A 0.45 kg radio unit stands upright against the front of a robot's mast and needs a shelf under its foot; the mast's flat face there is 102 mm wide, of 4 mm aluminium. Taking that face and the underside of the unit as datum, the foot is 58 mm wide and reaches from 9 to 60 mm out, with two M4 threads 42 mm out and 12 mm to each side of the middle. Three leads of 3 to 4 mm leave the foot about 22 mm out and enter the mast through a grommet 18.5 mm across, centred 18 mm below the datum; they should be shielded from rain and snagging. A screw higher up keeps the unit from tipping, so the shelf carries its weight and the jolts of driving, about 15 N. Yearly need: 150.

The load is small, so the leads decide the shape. A channel with its open side down makes a shelf on top and a cheek on each side of the leads, while a fitter can still reach them from below.

It is bent from 3 mm 5052 sheet and welded to the mast. The width of 56 mm nearly matches the unit's foot and fits well within the flat face. The cheeks are 34 mm high: the grommet ends 27 mm below the datum, so they cover it with 7 mm to spare.

The shelf is 51 mm long, which leaves 9 mm from the centres of the two 4.5 mm screw holes to its edge. The unit's foot overhangs it by another 9 mm. A 14 mm hole, 22 mm from the mast, lets all three leads through side by side.

CAD program (CadQuery, mm):

```python
"""Bridge bracket."""

import cadquery as cq

CLEAR = {2: 2.4, 3: 3.4, 4: 4.5, 5: 5.5, 6: 6.6, 8: 9}
SHEET = 3
BRIDGE_BRACKET = (51, 56, 34)
BRIDGE_HOLES = (22, 42)


def channel_bracket(size):
    """A channel, open below, that stands out along x, with square cheeks."""
    length, width, height = size
    outside = (
        cq.Workplane("XY", origin=(0, 0, -height))
        .box(length, width, height, centered=(False, True, False))
        .edges("|X and >Z")
        .fillet(2 * SHEET)
    )
    inside = (
        cq.Workplane("XY", origin=(0, 0, -height))
        .box(length, width - 2 * SHEET, height - SHEET, centered=(False, True, False))
        .edges("|X and >Z")
        .fillet(SHEET)
    )
    return outside.cut(inside)


bracket = (
    channel_bracket(BRIDGE_BRACKET)
    .faces(">Z")
    .workplane(origin=(0, 0, 0))
    .pushPoints([(BRIDGE_HOLES[1], y) for y in (-12, 12)])
    .hole(CLEAR[4], SHEET)
    .faces(">Z")
    .workplane(origin=(0, 0, 0))
    .pushPoints([(BRIDGE_HOLES[0], 0)])
    .hole(14, SHEET)
)

result = bracket
```
